Halfway along a chain of resistor elements, one connector joins two neighbours and also ties the steel end frame to that point, so the frame does not float at an unknown voltage. The two M6 bolts it joins are 22 mm apart and stand square to a common seat; from their midpoint on that seat, the frame's face is 59.9 mm away at right angles to the line of bolts, with a 7 mm hole 16 mm above the seat. The joint carries 10 A near hot wire, the frame connection carries next to nothing, fired ceramics let the bolt spacing vary by a millimetre or so, and 300 are needed a year.

One piece can do both jobs: a short strap across the two bolts, with a tail that reaches the frame and turns up against it. It is laser-cut from 1.52 mm stainless 304, which stands the heat bare, then folded once and tumbled.

The strap is 42 × 20 mm. Its holes are slots, 10 × 7 mm and lengthwise, so each M6 bolt can sit up to 2 mm off its place along the strap. Beside a slot 13 × 1.52 mm of metal is left, which carries 10 A at about 0.5 A/mm².

The tail is also 20 mm wide. Its fold puts the outer face 59.9 mm from the bolts, flat on the frame, and the upturned end has a 7 mm hole 16 mm above the seat. With a single fold, the tail needs no separate jumper or second joint.

The part in CadQuery (millimetres):

```python
"""Bond link."""

import cadquery as cq

LIGHT = 1.52
BEND_R = 2.5
CLEAR = {3: 3.2, 6: 7, 10: 11, 12: 13.5}  # hole for each bolt size
HEX = {6: (10, 4, 5.2), 10: (16, 6.4, 8.4), 12: (18, 7.5, 10.8)}  # flats, head, nut
WASHER = {6: (6.4, 12, 1.6), 10: (10.5, 20, 2), 12: (13, 24, 2.5)}
THIN_NUT = 5
MICA_T = 1
PITCH = 128
CORE_L = 576
TURNS = 75
LEAD = 7
BAND_LAND = 8
EAR_W = 20
EAR_BOLT = 53
BAND_Z = (TURNS / 2 - 1) * LEAD
LINK_Z = BAND_Z + BAND_LAND + EAR_W / 2
LINK_SLOT = (10, CLEAR[6])
END_L = 34
ROD_SPRING = (2.5, 16, 37, 26)  # 275 N cold, 170 N when the hot rod has outgrown the ceramics by 3.6
STACK = CORE_L / 2 + END_L + MICA_T + WASHER[10][2]
TAKE_UP = 6  # free thread behind the spring's nut, for a core's length as fired
FRAME_X = STACK + (HEX[10][2] + ROD_SPRING[3] + 2 * THIN_NUT + TAKE_UP) / 2
BANK_X = FRAME_X - HEX[10][2] - STACK
BOND_BOLT = 16


def make_link(pitch=PITCH):
    span = pitch - 2 * EAR_BOLT
    return (
        cq.Workplane("XY")
        .rect(span + EAR_W, EAR_W)
        .extrude(LIGHT)
        .edges("|Z")
        .fillet(2)
        .pushPoints([(-span / 2, 0), (span / 2, 0)])
        .slot2D(*LINK_SLOT)
        .cutThruAll()
    )


def make_bond(width=EAR_W, t=LIGHT, radius=BEND_R):
    """The bent strip, from the link's edge out and up to the bond bolt."""
    reach = FRAME_X - BANK_X - LINK_Z  # outer face of the upright
    outer = radius + t
    return (
        cq.Workplane("YZ")
        .moveTo(EAR_W / 2, 0)
        .lineTo(reach - outer, 0)
        .tangentArcPoint((outer, outer))
        .lineTo(reach, BOND_BOLT + EAR_W / 2)
        .lineTo(reach - t, BOND_BOLT + EAR_W / 2)
        .lineTo(reach - t, outer)
        .tangentArcPoint((-radius, -radius))
        .lineTo(EAR_W / 2, t)
        .close()
        .extrude(width / 2, both=True)
    )


result = (
    make_link()
    .union(make_bond())
    .copyWorkplane(cq.Workplane("XZ"))
    .center(0, BOND_BOLT)
    .circle(CLEAR[6] / 2)
    .cutThruAll()
)
```
